A guide robot shows its state by a ring of light under its base. The light strip, 5 mm wide and 1.5 mm high, is stuck to the underside of the base rim at radius 236 to 241. It needs a cover that spreads the light and survives scuffs from carpet edges and shoes.

Take the robot's axis and the rim's underside as datum. Six M4 screws come up through the rim at radius 224, every 60°; they can hold the cover too. There the rim has ears that reach in to radius 215 and are 20 mm wide. Outside the strip, round steel feet leave room up to radius 244.5. The floor is 35 mm below, and thresholds are 8 mm high. The ring may be divided; 1,000 robots a year are built.

The cover must glow evenly and take scrapes, so it is opal polycarbonate, injection moulded. A full ring is 488 mm across, so its mould would be more than half a metre both ways. Three equal arcs come from one much narrower mould, 3,000 a year; each is still 422 mm long, but only 127 mm wide. Each spans 119.8°, which leaves about 0.8 mm between neighbours.

The section is a channel from radius 233 to 244, 6 mm deep with 2 mm walls. Inside it is 7 mm wide and 4 mm deep, so the light has 2.5 mm to spread before it meets the cover. The lower outer edges are rounded to 2.4 mm, so that a carpet edge slides off. It stays 29 mm above the floor.

Each arc has two tabs, 14 mm wide and 2 mm thick, 30° to either side of its middle. Their 4.5 mm holes at radius 224 use the rim's own screws, and the tabs stay within its ears.

The part in CadQuery (millimetres):

```python
"""Diffuser. A third of the light band's opal cover."""

import cadquery as cq

EAR_R = 224
BAND_R0 = 233
BAND_R1 = 244
BAND_H = 6
BAND_T = 2
CLEARANCE = {2: 2.4, 2.5: 2.9, 3: 3.4, 4: 4.5, 5: 5.5, 6: 6.6}

arc = 120 - 0.2


def channel(r0, r1, h, draft, fillet):
    """A tapered band from r0 to r1, h deep below z = 0, its lower corners rounded."""
    profile = (
        cq.Sketch()
        .polygon([(r0, 0), (r0 + draft, -h), (r1 - draft, -h), (r1, 0), (r0, 0)])
        .vertices("<Y")
        .fillet(fillet)
    )
    return (
        cq.Workplane("XZ")
        .placeSketch(profile)
        .revolve(arc, (0, 0, 0), (0, 1, 0))
        .rotate((0, 0, 0), (0, 0, 1), -90 - arc / 2)
    )


band = channel(BAND_R0, BAND_R1, BAND_H, 0.2, 2.4).cut(
    channel(BAND_R0 + BAND_T, BAND_R1 - BAND_T, BAND_H - BAND_T, 0.15, 0.6)
)

ears = (
    cq.Workplane("XY", origin=(0, 0, -2))
    .polarArray(EAR_R + 1, -120, 60, 2)
    .box(18, 14, 2, centered=(True, True, False))
    .edges("|Z")
    .fillet(1)
)
holes = (
    cq.Workplane("XY")
    .polarArray(EAR_R, -120, 60, 2)
    .circle(CLEARANCE[4] / 2)
    .extrude(-2)
)

result = band.union(ears.cut(holes))
```
